- One of two parallel beams that carry an electronics tray inside a dry underwater hull.
- Datum: the front end. A 4 mm frame stands at each end, 506 mm apart face to face, and each has a 6.6 mm hole on the beam's axis for an M6 × 16 screw.
- The tray lies on top, its underside 6 mm above that axis, with 4.5 mm holes at 28, 178, 328 and 478 mm for M4 × 12 screws.
- Tray and equipment weigh about 6 kg, shared by the two beams. Allow five times that for knocks on deck.
- The rear frame carries a plug that meets its socket blind, so the distance between frames matters to 0.3 mm.
- Yearly need: 24.

Each beam carries 3 kg, 29 N, over 506 mm. In 12 mm square aluminium bar the stress beside an M4 hole is about 9 MPa, so some 45 MPa under a fivefold knock, and the sag at rest is 0.4 mm. An 8 mm bar would sag 2 mm and leave 1 mm of metal around an M6 thread.

The square section gives the tray a flat seat and takes every screw directly, without brackets. The ends are tapped M6, 14 deep, for the 12 mm of screw that passes the frame. Four M4 threads go right through, so chips fall out and the bar fits either way up.

It is sawn from 6061-T6 bar, drilled and tapped in a jig. Length is the one dimension I hold closely, because it places the plug.

The model, in CadQuery:

```python
"""Payload rail."""

import cadquery as cq

COARSE = {3: 0.5, 4: 0.7, 5: 0.8, 6: 1, 8: 1.25, 10: 1.5}

RAIL = 12
PAYLOAD_RAIL_L = 506
PAYLOAD_RAIL_SCREWS = (28, 178, 328, 478)


def drill_body(thread, length):
    """The room of one hole: thread at its major diameter, and the drill's point."""
    pitch = COARSE[thread]
    d = thread - pitch
    depth = length + 1.75 * pitch
    return (
        cq.Workplane("XY")
        .polyline([
            (-1.5, 0),
            (-1.5, thread / 2),
            (length, thread / 2),
            (length, d / 2),
            (depth, d / 2),
            (depth + 0.3 * d, 0),
        ])
        .close()
        .revolve(360, (0, 0, 0), (1, 0, 0))
    )


length = PAYLOAD_RAIL_L
screws = PAYLOAD_RAIL_SCREWS

end_hole = drill_body(6, 14)

rail = (
    cq.Workplane("XY")
    .box(length, RAIL, RAIL, centered=(False, True, True))
    .cut(end_hole)
    .cut(end_hole.mirror("YZ").translate((length, 0, 0)))
    .faces(">Z")
    .workplane(origin=(0, 0, 0))
    .pushPoints([(x, 0) for x in screws])
    .hole(4)
)

result = rail
```
